Inside a submerged pump, one wall separates the pressure chamber below from the return chamber above. Design that wall. It sees up to 0.48 bar from below, in water, glycol or silicone oil at −20 to 200 °C: 0.24 bar of pressure under it and, when the return port is shut, 0.24 bar of suction above it.

Datum: casing centre; x right seen from the rear, y forward; angles anticlockwise from x, seen from above; mm.
- Round chamber walls above and below: inner radius 37, 0.8 thick. Each has three tabs, 5.2 wide and 1.3 high, that locate in this part: from above at 0, 120 and 240°, from below at 60, 180 and 300°.
- Three M4 studs at radius 41, at 90, 210 and 330°, with 6 mm sleeves clamping from both sides.
- Rotor: an 11 mm sleeve at (0, 7), on a long overhung shaft. Keep 2 mm clear all round.
- A loose ring, 24 outside and 11.4 bore, lies against the underside to stop leakage there.
- Outlet tube, 12.7 across, passes at (9, −28).

Needed: 1,500 a year.

Everything here is a hole in a flat disc, so I cut it by laser from 1.5 mm 304, deburr and passivate it. No tool is needed.

The disc is 90 mm across, which leaves 4 mm outside the stud centres for the sleeves to bear on. As a plain disc clamped at radius 37 it is stressed to 0.75 × 0.048 × 37²/1.5² = 22 MPa, so the holes do no harm.

The rotor's hole is 16 mm, 2.5 mm clear all round. The loose ring still overlaps its edge by about 4 mm, and the pressure holds it there.

Six slots of 1.1 × 5.7 mm take the tabs. Because the two sets are 60° apart, tabs from above and below never meet, and at 1.3 mm they stay within the thickness. The stud holes are 4.2 mm, close enough to centre the stack. The tube's hole has 0.3 mm all round, so that it slides on. It does leak: at 0.24 bar the gap's 12 mm² pass about 0.6 × 12 mm² × 6.9 m/s = 50 mL/s, or 3 L/min, a fifth of the 15 L/min that the pump gives with open ports; at 0.48 bar they pass about 4 L/min. I accept that loss, as a closer hole could bind on the tube.

The part in build123d (millimetres):

```python
"""Pressure plate."""

import math
from build123d import *

PIPE_D = 12.7
SHAFT_OFF = 7
CONDUIT_X = 9
CONDUIT_OFF = -28
CASING_D = 90
CASING_T = 1.5
RUNNING_GAP = 2.5
BAND_R = 37
BAND_T = 0.8
TAB_ARC = 8
TABS_BELOW = 0
TABS_ABOVE = 60
POST_CIRCLE = 41
POSTS = [(POST_CIRCLE * math.cos(math.radians(a)), POST_CIRCLE * math.sin(math.radians(a))) for a in (90, 210, 330)]
SPACER_D = 11
CUT = Mode.SUBTRACT


def casing_plate(eye, conduits, *tabs):
    with BuildPart() as plate:
        with BuildSketch():
            Circle(CASING_D / 2)
            for start in tabs:
                with PolarLocations(BAND_R + BAND_T / 2, 3, start):
                    Rectangle(BAND_T + 0.3, BAND_R * math.radians(TAB_ARC) + 0.5, mode=CUT)
            with Locations(*POSTS):
                Circle(4.2 / 2, mode=CUT)
            with Locations((0, SHAFT_OFF)):
                Circle(eye / 2, mode=CUT)
            for side in conduits:
                with Locations((side * CONDUIT_X, CONDUIT_OFF)):
                    Circle(PIPE_D / 2 + 0.3, mode=CUT)
        extrude(amount=CASING_T)
    return plate.part


result = casing_plate(SPACER_D + 2 * RUNNING_GAP, [1], TABS_BELOW, TABS_ABOVE)
```
